We need the hub of a belt pulley that turns on a kart's jackshaft. Heights are from its foot.

- Shaft 15.865 mm with a 4.76 mm square key. The post is clamped between a washer at 0 and a nut at 62.7 mm.
- Fixed sheave: 3 mm S355 sheet with a 30.1 mm hole, its back at 7.2 mm. The belt presses it with up to 1,280 N, out to 72 mm radius.
- The moving half's bronze bush, 30 mm bore, slides and twists between 12.7 and 41.2 mm.
- An aluminium cam, 28 mm bore, sits from 43.5 to 58.7 mm on its own 4.76 × 14.3 mm key. A 28 mm DIN 471 ring above it takes 1,280 N.
- A chain passes below 3.2 mm, outside 14 mm radius.

Torque is 43 N·m and belt pull 900 N. Used outdoors; 50,000 a year.

The sheave has to become one piece with the post, so the post is S355, which welds well. It is forged, because turning a 72 mm flange and a 30 mm stem from one bar would waste most of the steel. Turning, broaching and milling follow, then zinc plating with the sheave.

The flange is 3.5 mm thick and backs the thin sheave to 36 mm radius, half way to the belt's outermost load. Its underside is at 3.7 mm, clear of the chain.

The journal is 29.9 mm, giving the bush 0.1 mm of play. Above it the stem steps down to 27.95 mm for the cam, with a 26.6 mm groove for the ring.

The cam's keyseat is cut opposite the shaft's keyway. That leaves 3.3 mm of wall under it; on the same side, only 1.0 mm would remain between the two.

CAD program (CadQuery, mm):

```python
"""Driven post. Its foot stands at z = 24.3 mm, so heights here are 24.3 mm more than the brief's."""

from math import radians, tan
import cadquery as cq

shaft_bore = 15.92
key, keyway, key_sink = 4.76, 4.8, 2.7  # 3/16 in square keys, ANSI B17.1, and their seat in a shaft
hub_keyway, key_depth = 4.82, 2.3
sheet = 2
stout = 3  # the fixed sheave's thicker sheet
steep, flat = tan(radians(18)), tan(radians(2.5))  # sheave faces
belt_w = 19
belt_z = 33
wrap_r = 76.5
low_r = 75  # the belt's back, drawn taut into the shut pulley's groove
seat_z = 2
washer_t = 1.5
sprocket_l = 19.3
sprocket_hub = 25.4
sprocket_z = seat_z + washer_t
post_z = sprocket_z + sprocket_l + washer_t
post_top = 87
driven_flat = 42
driven_travel = 9.5
fixed_z = belt_z + (wrap_r - driven_flat) * flat
moving_z = fixed_z + belt_w - (low_r - driven_flat) * (steep + flat)
journal_d, neck_d, flange_d, flange_t = 29.9, 27.95, 72, 3.5  # the post: its flange backs the sheave half way to the belt
follower_z = moving_z + sheet
hub_top = 15
recess_z = 83
cam_z = follower_z + hub_top + driven_travel
ring_groove, ring_groove_w = 26.6, 1.6  # DIN 471 28
cam_key_z, cam_key_l = cam_z + 0.4, 14.3


def turned(*points):
    """A solid of revolution about z through (r, z) points."""
    return cq.Workplane("XZ").polyline(points).close().revolve(360, (0, 0, 0), (0, 1, 0))


def keyseat(d, start, length):
    """The room for a round-ended key in a shaft, on its +x side."""
    return (
        cq.Workplane("YZ", origin=(d / 2 - key_sink, 0, start + length / 2))
        .slot2D(length, keyway, 90)
        .extrude(key)
    )


def keyed_bore(d, length):
    return (
        cq.Workplane("XY")
        .circle(d / 2)
        .extrude(length)
        .union(cq.Workplane("XY").box(d / 2 + key_depth, hub_keyway, length, centered=(False, True, False)))
    )


def post_profile():
    seat, nose, groove = fixed_z - stout, sprocket_hub / 2, recess_z + ring_groove_w
    return [(nose - 0.5, post_z), (nose, post_z + 0.5), (nose, seat - flange_t - 1.2), (nose + 1.2, seat - flange_t), (flange_d / 2, seat - flange_t), (flange_d / 2, seat), (journal_d / 2, seat),
            (journal_d / 2, cam_z - 0.5), (journal_d / 2 - 0.4, cam_z - 0.1), (neck_d / 2, cam_z - 0.1), (neck_d / 2, recess_z), (ring_groove / 2, recess_z), (ring_groove / 2, groove),
            (neck_d / 2, groove), (neck_d / 2, post_top - 0.5), (neck_d / 2 - 0.5, post_top)]


r = shaft_bore / 2
post = (
    turned((r, post_z + 0.5), (r + 0.5, post_z), *post_profile(), (r + 0.5, post_top), (r, post_top - 0.5))
    .cut(keyed_bore(shaft_bore, post_top))
    .cut(keyseat(neck_d, cam_key_z, cam_key_l).rotate((0, 0, 0), (0, 0, 1), 180))
)

result = post
```
